Two of these close round a heated capillary, one on each side of its plane. They must hold both ends of the heated span at the same temperature.

Datum: middle of the capillary plane, on top of the sensor base. The tube is 0.9 mm thick, an inverted U with legs at x ±9, crossbar 11.2 mm up and bends of 3 mm centreline radius. Windings 1.2 mm in diameter cover the crossbar to x ±5. An insulation pad, 10.6 x 7 x 2 mm, goes on each side of them without touching. The legs are fixed at the base; do not strain those joints.

Screw heads 5.5 mm across stand on the base at x ±9, 7 mm from the plane, and need a driver from above. Each half is held by M2 screws at x ±3.3, 6.9 mm from the plane. A 12 mm wide board lies on top at 16 mm, reaching 9.8 mm from the plane. We need 6,000 a year.

Even temperature calls for a good conductor close round the tube, so each half is milled from 6061 aluminium. It is symmetrical about its middle, and one part serves both sides.

A half-round groove, 1.0 mm across, beds the tube beside the windings and round the bends. Below the bends the groove opens to 2 mm, so the legs stand free above their joints.

The windings sit in a pocket 11 mm wide and 3.2 mm deep, open at the top for their wire ends. With the 2 mm pad on its floor, 0.6 mm of air remains beside the windings. Its lower corners have a 2 mm radius for the cutter.

The wings are only 4 mm thick, which clears the base's screw heads by 0.25 mm. Between the heads a 12 mm wide middle runs out to 9.8 mm. It carries the board and takes the two 2.2 mm screw holes.

CAD program (build123d, mm):

```python
"""Sensor case. One of two like halves: they hold both ends of the heated span at one temperature."""

from build123d import *

M2_CLEAR = 2.2
TAP_SPAN = 18
SENSOR_L = 24
SENSOR_W = 19.6
BASE_T = 3.8
CASE_H = 16
TAPS = [(-TAP_SPAN / 2, 0), (TAP_SPAN / 2, 0)]
TUBE_H = 15
TUBE_BEND = 3
TUBE_BED = 1
ROOM_W, ROOM_DEEP, ROOM_Z, ROOM_R, LEG_ROOM, LEG_FREE = 11, 3.2, 7.5, 2, 2, 7.5
WING_T = 4
STRIP_W = 12
CASE_SCREWS = [(x, y) for y in (6.9, -6.9) for x in (-3.3, 3.3)]
UP = (Align.CENTER, Align.CENTER, Align.MIN)


def hairpin(d):
    """A rod along the capillary's inverted U."""
    x = TAP_SPAN / 2
    with BuildPart() as p:
        with BuildLine(Plane.XZ):
            FilletPolyline((-x, 0), (-x, TUBE_H), (x, TUBE_H), (x, 0), radius=TUBE_BEND)
        with BuildSketch(), Locations((-x, 0)):
            Circle(d / 2)
        sweep()
    return p.part


with BuildPart() as p:
    for length, thickness in ((SENSOR_L, WING_T), (STRIP_W, SENSOR_W / 2)):  # clear of the screws that seal the base
        Box(length, thickness, CASE_H, align=(Align.CENTER, Align.MIN, Align.MIN))
    with BuildSketch(Plane.XZ), Locations((0, ROOM_Z + CASE_H / 2)):
        RectangleRounded(ROOM_W, CASE_H, ROOM_R)
    extrude(amount=-ROOM_DEEP, mode=Mode.SUBTRACT)
    with Locations((0, 0, -BASE_T)):
        add(hairpin(TUBE_BED), mode=Mode.SUBTRACT)
    with Locations(*TAPS):
        Cylinder(LEG_ROOM / 2, LEG_FREE, align=UP, mode=Mode.SUBTRACT)  # the legs stand free above their welds
        with Locations((0, 0, LEG_FREE)):
            Sphere(LEG_ROOM / 2, mode=Mode.SUBTRACT)
    with Locations(*CASE_SCREWS[:2]):
        Hole(M2_CLEAR / 2)

result = p.part
```
